- Bottom of a rolling control console of about 120 kg; carries its castors and lets the cables in.
- Datum: centre line, and the front of the desk.
- Walls it joins: sides with inner faces 343 either way; front wall's inner face 162 back; rear wall's inner face 893 back. The switchgear room above must reach IP54.
- Castors: M12 studs, 290 either side, at 240 and 835 back. Each screws up into a closed-end weld nut, 19 across flats and 24 high, welded all round on top of this plate. Crossing a floor joint, two may carry everything, about 590 N each.
- Cable entry: a split sealing plate of 296 x 116, centred 800 back, on four M5 screws 138 either side and 48 fore and aft. It seals round an opening of up to 260 x 80.
- One M5 earth point, 50 to the right, 700 back.
- Yearly need: 120.

Castor studs push and twist on single points, so this plate is thicker than a cabinet wall needs to be: 4 mm S235, laser-cut flat, 686 x 731. It fills the space between the four walls exactly and can be welded all round, which closes the room against dust.

The castor holes are 13.5 for M12 studs and lie only 53 mm from the side walls, so the wheels' load reaches an upright sheet after a short span. The holes leave a gap round the studs; the closed nuts welded over them keep dust and water out of the room.

The cable opening takes the full 260 x 80, with 20 mm corners that are kind to cables. Around it, four self-clinching M5 nuts hold the sealing plate, and a fifth makes the earth point. All five screws go in from above.

The part in CadQuery (millimetres):

```python
"""Console base."""

import cadquery as cq

SHEET = 2
CLEAR = {3: 3.4, 4: 4.5, 5: 5.5, 6: 6.6, 8: 9, 10: 11, 12: 13.5}
CLINCH = {4: (5.4, 7.9), 5: (6.4, 8.7)}  # self-clinching nuts: hole, body
CONSOLE_WIDTH = 690
CONSOLE_DEPTH = 895
CONSOLE_Z = 75
CONSOLE_BASE = 4
KNEE_LINE = [(4, 717), (335, 520), (325, 180), (160, 97), (160, CONSOLE_Z)]
CONSOLE_CASTORS = [(x, y) for x in (-290, 290) for y in (240, 835)]
CABLE_PORT = (260, 80, 800)
ENTRY_SCREWS = (138, 48)
CONSOLE_EARTH = (50, 700)
PORT_CORNER = 20


def both(v):
    return (-v, v)


CONSOLE_INSIDE = CONSOLE_WIDTH / 2 - SHEET


def about(at, half):
    return [(at[0] + x, at[1] + y) for x in both(half[0]) for y in both(half[1])]


front, back = KNEE_LINE[-1][0] + SHEET, CONSOLE_DEPTH - SHEET

port = (
    cq.Workplane("XY")
    .box(*CABLE_PORT[:2], CONSOLE_BASE, centered=(True, True, False))
    .edges("|Z")
    .fillet(PORT_CORNER)
    .translate((0, CABLE_PORT[2], 0))
)

result = (
    cq.Workplane("XY")
    .moveTo(0, (front + back) / 2)
    .rect(2 * CONSOLE_INSIDE, back - front)
    .extrude(CONSOLE_BASE)
    .pushPoints(CONSOLE_CASTORS)
    .circle(CLEAR[12] / 2)
    .cutBlind(CONSOLE_BASE)
    .cut(port)
    # Holes for self-clinching nuts.
    .pushPoints([CONSOLE_EARTH, *about((0, CABLE_PORT[2]), ENTRY_SCREWS)])
    .circle(CLINCH[5][0] / 2)
    .cutBlind(CONSOLE_BASE)
)
```
